Twelve a year, for the hips of a walking robot. The part guides a motor lead past a moving joint.

- Datum: the midpoint between two M2 threaded holes, 13 mm apart, in the outer face of a 2 mm bracket wall. The wall ends 6 mm behind them, with free space beyond.
- The joint's axis is 17.5 mm in front of the holes. The thigh turns about it from 30° down to 80° up.
- The lead is 3.2 mm thick. It comes from behind, along the wall, and goes on to a notch in the thigh about 20 mm from the axis.
- It should not bend tighter than 11 mm radius.
- The lead is fitted last, without undoing screws, and must stay put through every movement.

A lead held right at the screws would have only 17.5 mm to the joint's axis and would have to turn sharply there. I put the jaw on an arm, 12 mm behind the screws, which makes that 29.5 mm. I estimate the tightest bend at 12 mm, with the thigh right down; it has to be tried on a leg.

The piece is printed in PA12, which is springy enough for a snap fit. Its foot is 2 mm thick, with two 2.4 mm holes for M2 screws. The jaw is a 7 mm square block, 6 mm long, with a 3 mm bore that grips the 3.2 mm lead lightly. Its 2.4 mm mouth opens to the side, so the lead is squeezed in by hand and does not fall out. The walls round the bore are 2 mm.

CAD program (CadQuery, mm):

```python
"""Lead clip. A foot that stands on z = 0, and an arm along x with a jaw at its end, into which the lead snaps from +y."""

import cadquery as cq

M2_HOLE = 2.4
ARM_SCREW_PITCH = 13
CLIP_W, CLIP_T, CLIP_BORE = 6, 2, 3  # under the two screws in the bracket's left wall, it holds the hip's lead beside the leg
CLIP_BACK, CLIP_JAW = 12, CLIP_BORE + 2 * CLIP_T  # its jaw stands behind the screws, so that the lead bends on over 3.5 diameters at any pitch
NOTCH_MOUTH = 2.4

foot = (
    cq.Workplane("XY")
    .slot2D(ARM_SCREW_PITCH + CLIP_W, CLIP_W, 90)
    .pushPoints([(0, -ARM_SCREW_PITCH / 2), (0, ARM_SCREW_PITCH / 2)])
    .circle(M2_HOLE / 2)
    .extrude(CLIP_T)
)
arm = cq.Workplane("XY").box(CLIP_BACK, CLIP_JAW, CLIP_T, centered=(False, True, False))

jaw_center = (CLIP_BACK, 0, CLIP_JAW / 2)
notch = cq.Workplane("XY", origin=jaw_center).box(CLIP_W, CLIP_JAW, NOTCH_MOUTH, centered=(True, False, True))
jaw = (
    cq.Workplane("XY", origin=jaw_center)
    .box(CLIP_W, CLIP_JAW, CLIP_JAW)
    .edges("|X and >Z")
    .fillet(CLIP_T)
    .faces(">X")
    .workplane(origin=jaw_center)
    .hole(CLIP_BORE)
    .cut(notch)
)

result = foot.union(arm).union(jaw)
```
